- Ties a front support leg's housing to the nose of a 16 t spraying truck, and takes the bending and twist from the leg.
- Datum: the outer face of an upright rib, at level 0. Levels are measured down a plane that leans 10° forward toward the floor.
- Leg housing: 175 mm square, its axis 540 out from the rib at level 0, splaying outward by 12° on its way down.
- Behind: a flat bulkhead in the leaning plane, flush with the housing's back.
- The rib reaches from 162 to 579 below level 0. A concrete pipe leaves 185 mm free in front of the bulkhead.
- Load: 72 kN upward on the foot, 865 out and 1,530 plumb below level 0.
- 120 a year, left and right.

The foot load bends the beam by 72 x 0.865 = 62 kNm at the rib. Because the leg leans, it also twists it. An open section would be soft in twist, so this is a closed one: S355 hollow section, 150 x 350 x 10, sawn to length.

With its middle 373 below level 0, the foot stands about 213 mm ahead of the beam's axis: 15 kNm of twist, or 16 MPa in the walls. Bending gives 73 MPa about the strong axis and 21 about the weak one, 94 MPa at the worst corner.

The 350 height fits within the rib. The 150 depth lets the back lie on the bulkhead for welding and still clears the pipe.

The inner end is square. The outer end is cut at 12° to meet the splayed housing, 530 mm away on the centre line. The section is symmetrical, so one cut serves both sides.

The part in build123d (millimetres):

```python
"""Leg beam: z runs outward from the rib's outer face, y up the leaning plane; the origin is on the beam's axis, 373 below level 0."""

import math
from build123d import *

RAIL_Y = 440
RAIL_W = 200
RAIL_IN = RAIL_Y - RAIL_W / 2
LEG_TOP = (4885, 900, 1530)
LEG_SPLAY = 12
LEG_BOX = 175
BULKHEAD_T = 20
LEG_BEAM = (150, 350)
LEG_BEAM_Z = -373


def hollow_section(width, height, wall, length, start=None, end=None):
    """Rectangular tube along z; start and end are the normals of mitred cuts through the axis."""
    with BuildPart() as tube:
        with BuildSketch(Plane.XY.offset(-width)):
            RectangleRounded(width, height, 2 * wall)
            RectangleRounded(width - 2 * wall, height - 2 * wall, wall, mode=Mode.SUBTRACT)
        extrude(amount=length + 2 * width)
        split(bisect_by=Plane((0, 0, 0), z_dir=start or (0, 0, 1)), keep=Keep.TOP)
        split(bisect_by=Plane((0, 0, length), z_dir=end or (0, 0, 1)), keep=Keep.BOTTOM)
    return tube.part


splay = math.radians(LEG_SPLAY)
length = LEG_TOP[1] - LEG_BEAM_Z * math.tan(splay) - LEG_BOX / 2 / math.cos(splay) - RAIL_IN - BULKHEAD_T

result = hollow_section(*LEG_BEAM, 10, length, end=(0, math.sin(splay), math.cos(splay)))
```
